- This part holds four finger modules on the wrist column of a robot hand.
- Origin: wrist axis, level with the column's lower screws. x to the index finger, y to the back, z up.
- Column: face at y −11.4, top at z 8.7, ledge at z −7; four M2.5 threads at x −4.5 and 6, z 0 and 6.
- Finger brackets: 14 mm wide, flat front 5.5 mm ahead of the knuckle, two M2 threads 20 and 33 mm below it, lower end 44.8 mm below it. A motor hangs 34 mm further down, on a plate 13.9 mm wide whose front is 5.45 mm ahead of the knuckle.
- Knuckles (x, y, z; turned toward the middle finger; fanned outward): index 29.9, −1.1, 53.4; 3°; 2.3°. Middle 10.4, 0.5, 58.4; 0°; 0°. Ring −9.4, −0.2, 54.4; 4.5°; 4.3°. Little −29.1, −3.1, 48.4; 7°; 5.9°.
- Also carries a circuit board behind, on four M2 posts (x, z): −16.4, 13.8; −17.6, 27.4; 19.2, 13.4; 19.5, 27.4. The palm cover in front takes two M1.6 screws (x, z): −17, 32.4; −33.6, 2. A cable clip on the foot's index side, at x 12, takes one M1.6 screw at y −9.5, z 1.4.
- Load: 80 N toward the back on any one fingertip; middle finger at z 134, index at z 125.
- Width available: 79 mm. Yearly need: 500.

Four fingers at four different angles need four accurate seats. I mill them as channels, 14.1 mm wide, in one 7.7 mm plate of 6061-T6. Each channel floor is cut at its finger's own angle, so the brackets can all be alike.

Countersunk M2 screws enter from the palm side. The index finger's bracket loads them most, because its lower end overhangs the plate. Under 80 N it tips about the plate's edge, 16 mm below the upper screw, which then pulls about 515 N, or 250 MPa.

The foot rests on the column's ledge. Its M2.5 heads are sunk from the back, over a 2.5 mm floor. Tipping about the foot's lower edge loads each upper screw with about 335 N. The weakest section runs through these two recesses: 80 N × 128 mm on about 13 mm of plate, 6 mm thick, gives roughly 130 MPa. 6061-T6 yields near 275 MPa.

Seven 7 mm holes save mass. Threads for the board's posts and the palm cover go straight into the plate.

CAD program (CadQuery, mm):

```python
"""Palm frame. A plate with four channels that set the fingers' fan and the arch of the palm.

Heights here run from the underside of the wrist, 55.6 below the brief's origin.
"""

import cadquery as cq

SHELL_SCREWS = [(-17, 88), (-33.6, 57.6), (-4.8, 26.8)]
RIDGE_Y = 0.5
FINGERS = {  # across the palm, height, toe-in, fan, bend as drawn, travel, proximal link, distal segment
    "index": (29.9, 109, -3, 2.3, 8, 78, "short", "long"),
    "middle": (10.4, 114, 0, 0, 22, 78, "long", "long"),
    "ring": (-9.4, 110, 4.5, -4.3, 35, 75, "long", "long"),
    "little": (-29.3, 104, 7, -5.9, 48, 76, "short", "short"),
}
BRACKET_W = 14
CHEEK_R = 5.5
FRAME_SCREWS = [(x, z) for x in (-4.5, 6) for z in (55.6, 61.6)]
FRAME_FRONT, FRAME_BACK, FRAME_FOOT, FRAME_STEP = -11.4, -3.7, 48.6, 12
FRAME = [(-36, 54), (-29.5, 54), (-27, 63), (-11, 63), (-8.5, FRAME_FOOT), (FRAME_STEP, FRAME_FOOT), (FRAME_STEP, 66), (21, 66), (24, 71), (32, 74.3), (32, 94), (19, 99), (1, 99), (-19, 92), (-31, 88),
         (-31, 68), (-36, 62)]
FRAME_HOLES = [(-16.2, 76), (-11.5, 83.5), (1.7, 76.5), (1.7, 85), (1.7, 93.5), (19.5, 76), (19.5, 91)]
LIGHTENING_D = 7
BRACKET_SCREWS = (-20, -33)
BRACKET_SCREW_SUNK = (0.3, 1.5, 0.3, 0.3)
POSTS = [(-16.4, 69.4), (-17.6, 83), (19.2, 69), (19.5, 83)]
CLIP_HOLE_L = 4.7
FRAME_CLIP_AT = (FRAME_STEP, -9.5, 57)

KNUCKLES = {
    name: cq.Location((0, RIDGE_Y, 0), (0, 0, 1), toe) * cq.Location((across, 0, height), (0, 1, 0), fan)
    for name, (across, height, toe, fan, *_) in FINGERS.items()
}


def countersink(thread, above=0.6):
    """Clearance hole and seat of an ISO 10642 screw that enters along -z."""
    head, hole = 1.12 * thread, thread / 2 + 0.1
    return (
        cq.Workplane("XZ")
        .polyline([(0, -9), (hole, -9), (hole, hole - head), (head + above, above), (0, above)])
        .close()
        .revolve(360, (0, 0, 0), (0, 1, 0))
    )


def bracket_screw_seats():
    """Places under the frame's front face, square to the bracket that each screw holds."""
    seats = []
    for knuckle, sunk in zip(KNUCKLES.values(), BRACKET_SCREW_SUNK):
        for z in BRACKET_SCREWS:
            seat = knuckle * cq.Location((0, 0, z), (1, 0, 0), 90)
            plane = cq.Plane(seat)
            seats.append(seat * cq.Location((0, 0, (FRAME_FRONT - plane.origin.y) / plane.zDir.y - sunk)))
    return seats


profile = cq.Sketch().polygon([*FRAME, FRAME[0]]).vertices().fillet(3.2)
frame = cq.Workplane("XZ", origin=(0, FRAME_BACK, 0)).placeSketch(profile).extrude(FRAME_BACK - FRAME_FRONT)

channel = cq.Workplane().box(BRACKET_W + 0.1, 12, 70, centered=(True, False, True)).translate((0, -CHEEK_R, -35))
for knuckle in KNUCKLES.values():
    frame = frame.cut(channel.val().moved(knuckle))

screw = countersink(2, max(BRACKET_SCREW_SUNK) + 0.3)
for seat in bracket_screw_seats():
    frame = frame.cut(screw.val().moved(seat))

for places, d in ((POSTS, 2), (SHELL_SCREWS[:2], 1.6), (FRAME_SCREWS, 2.7), (FRAME_HOLES, LIGHTENING_D)):
    frame = frame.cut(cq.Workplane("XZ").pushPoints(places).circle(d / 2).extrude(20))
frame = frame.cut(cq.Workplane("XZ").pushPoints(FRAME_SCREWS).circle(2.5).extrude(-FRAME_FRONT - 2.5))

frame = frame.cut(cq.Workplane("YZ", origin=FRAME_CLIP_AT).circle(0.8).extrude(-CLIP_HOLE_L))

result = frame
```
